- Carries the induced current in a 4 kW two-pole rotor at 2,900 rpm; low resistance keeps slip small.
- Lies in a steel core 110 long and 87.2 across, with 20 closed slots from radius 29.5 (3.6 wide) to radius 43 (7.4 wide), twisted 15 degrees end to end.
- The shaft passes both ends, 39 across at most.
- Stator coil heads begin at radius 45. About 50 is free beyond each end of the core.
- The motor is closed, so the air inside moves only if the rotor moves it.
- The finished rotor is balanced by adding small washers.
- 4,000 a year.

Closed, twisted slots can't take bars from outside, so the aluminium is poured into the core standing in a die. A356 fills the slots well but conducts less than pure aluminium, and the end rings make up for part of that.

With 20 bars and two poles a ring carries 1/(2 sin 9°) = 3.2 times a bar's current. Each ring has about 590 mm² against 70 in a bar, more than eight times, so the two rings add only about a fifth to the bars' resistance.

The rings run from radius 21 to 43.2, clear of the shaft by 1.5 and of the coils by 1.8, and are 28 long with drafted sides. On each stand five blades, 10 tall, that stir the air past the coil heads. Between them are five pips of 5 mm, which take the balance washers.

The model, in FreeCAD:

```python
"""Rotor cage."""

import math

import FreeCAD as App
import Part
from FreeCAD import Vector

CORE_Z = 180
CORE_L = 110
SLOTS = 24
BARS, BAR, SKEW = 20, [(29.5, 1.8), (43, 3.7)], 360 / SLOTS
CAGE_IN, CAGE_OUT, CAGE_L, WAFTERS, WAFTER_H, CAGE_PIP = 21, 43.2, 28, 5, 10, 5  # each end ring has blades that stir the air, and pips for balance washers
ORIGIN, X, Z = Vector(0, 0, 0), Vector(1, 0, 0), Vector(0, 0, 1)


def outline(points):
    """A polygon; a third number rounds its corner."""
    corners = [Vector(p[0], p[1], 0) for p in points]
    count = len(corners)
    bends = []
    for i, (u, v, *blend) in enumerate(points):
        corner = corners[i]
        if not blend:
            bends.append((corner, None, corner))
            continue
        radius = blend[0]
        back = (corners[i - 1] - corner).normalize()
        ahead = (corners[(i + 1) % count] - corner).normalize()
        half = back.getAngle(ahead) / 2
        reach = radius / math.tan(half)
        inward = (back + ahead).normalize()
        crown = corner + inward * (radius / math.sin(half) - radius)
        bends.append((corner + back * reach, crown, corner + ahead * reach))
    edges = []
    for i, (start, crown, end) in enumerate(bends):
        if crown is not None:
            edges.append(Part.Arc(start, crown, end).toShape())
        edges.append(Part.makeLine(end, bends[(i + 1) % count][0]))
    return Part.Wire(edges)


def turned(profile):
    face = Part.Face(outline(profile)).rotated(ORIGIN, X, 90)
    return face.revolve(ORIGIN, Z, 360)


def rotor_bars():
    """Skewed by one slot of the stator."""
    (r0, w0), (r1, w1) = BAR
    slot = outline([(r0, -w0, 0.8 * w0), (r1, -w1, 0.7 * w1), (r1, w1, 0.7 * w1), (r0, w0, 0.8 * w0)])
    spine = Part.Wire([Part.makeLine(ORIGIN, Vector(0, 0, CORE_L))])
    helix = Part.Wire(Part.makeHelix(360 / SKEW * CORE_L, CORE_L, 1))
    sweep = Part.BRepOffsetAPI.MakePipeShell(spine)
    sweep.setAuxiliarySpine(helix, False, 0)
    sweep.add(slot)
    sweep.build()
    sweep.makeSolid()
    bar = sweep.shape().translated(Vector(0, 0, CORE_Z))
    return [bar.rotated(ORIGIN, Z, i * 360 / BARS) for i in range(BARS)]


def wafter(length, width, inset):
    """A drafted blade with round ends, lying along y."""
    r0, r1 = width / 2, width / 2 - inset
    y = (length - width) / 2
    section = Part.makePolygon([
        Vector(-r0, -y, 0),
        Vector(r0, -y, 0),
        Vector(r1, -y, WAFTER_H),
        Vector(-r1, -y, WAFTER_H),
        Vector(-r0, -y, 0),
    ])
    web = Part.Face(section).extrude(Vector(0, 2 * y, 0))
    tip = Part.makeCone(r0, r1, WAFTER_H, Vector(0, y, 0), Z, 180)
    return web.multiFuse([tip, tip.rotated(ORIGIN, Z, 180)]).removeSplitter()


def end_rings():
    middle = (CAGE_IN + CAGE_OUT) / 2
    inset = WAFTER_H * math.tan(math.radians(3))
    ring = turned([(CAGE_IN, 0), (CAGE_OUT, 0), (CAGE_OUT - 1, CAGE_L, 1.5), (CAGE_IN + 1.5, CAGE_L, 1.5)])
    blade = wafter(16, 4.5, inset).translated(Vector(0, middle, CAGE_L))
    pip = Part.makeCone(CAGE_PIP / 2, CAGE_PIP / 2 - inset, WAFTER_H, Vector(middle, 0, CAGE_L))
    studs = []
    for i in range(WAFTERS):
        angle = i * 360 / WAFTERS
        studs.append(blade.rotated(ORIGIN, Z, angle - 90))
        studs.append(pip.rotated(ORIGIN, Z, angle + 180 / WAFTERS))
    end = ring.multiFuse(studs).removeSplitter()
    return [
        end.rotated(ORIGIN, X, 180).translated(Vector(0, 0, CORE_Z)),
        end.translated(Vector(0, 0, CORE_Z + CORE_L)),
    ]


lower, upper = end_rings()
cage = lower.multiFuse(rotor_bars() + [upper])

result = cage
Part.show(result)
```
